The wiping cloth of a window robot, washed often and changed by hand. Datum: the robot's centre, y being the direction of travel.

It hangs on hook tapes whose faces are 4 mm above the glass: 15 x 124 at x ±60, 15 x 127 at y ±93.3, and patches toward the corners. An edge seam will add 3 mm beyond every cut edge, and the following limits apply to the sewn cloth. The air recess in the middle, 77 x 128, must stay open. Rims round the two tracks cover x 71.2 to 96.8 on both sides, up to y ±48.8. Rollers of 9 mm radius turn at (±106, ±106) and must reach a window frame before the cloth does. Drag on wet glass is about 5 N. One per robot, 60,000 a year.

Everything here is flat, so the cloth is die cut from microfibre pile on a loop backing. The backing grips the hook tapes directly and needs no fasteners of its own. At 4 mm it fills the height between tapes and glass.

The cut blank is 222 x 217 mm and becomes 228 x 223 with its seam. That is 1 mm inside the rollers at the sides and 3.5 mm at the ends, so it wipes close to a frame without rubbing on it.

The middle hole is cut 88 x 138 and finishes at 82 x 132, at least 2 mm clear of the air recess. Each side has an open notch for its track, whose sewn edges stop at x 70.5 and y 49, just off the rims. Open notches also let the cloth peel off past the tracks. The corners are cut back in facets round the rollers, and all outline corners are rounded so that the seam can follow them.

The part in CadQuery (millimetres):

```python
"""Cloth."""

import cadquery as cq

RECESS_R = 10
CLOTH, CLOTH_T, HEM = (228, 223), 4, 3
CLOTH_NOTCH, CLOTH_HOLE = (70.5, 49), (82, 132)
CLOTH_CORNER = [(CLOTH[0] / 2, 90), (103, 94.5), (93, 103), (92, CLOTH[1] / 2)]
QUADRANTS = [(1, 1), (-1, 1), (-1, -1), (1, -1)]


def cloth_outline():
    quarter = [CLOTH_NOTCH, (CLOTH[0] / 2, CLOTH_NOTCH[1]), *CLOTH_CORNER]
    points = [cq.Vector(sx * x, sy * y, 0) for sx, sy in QUADRANTS for x, y in quarter[::sx * sy]]
    outline = cq.Wire.makePolygon(points, close=True)
    return outline.fillet2D(HEM + 1.5, outline.Vertices())


hole = (
    cq.Workplane("XY")
    .box(*(v + 2 * HEM for v in CLOTH_HOLE), CLOTH_T, centered=(True, True, False))
    .edges("|Z")
    .fillet(RECESS_R + 2 + HEM)
)

cloth = (
    cq.Workplane("XY")
    .add(cloth_outline())
    .toPending()
    .offset2D(-HEM)
    .extrude(CLOTH_T)
    .cut(hole)
)

result = cloth
```
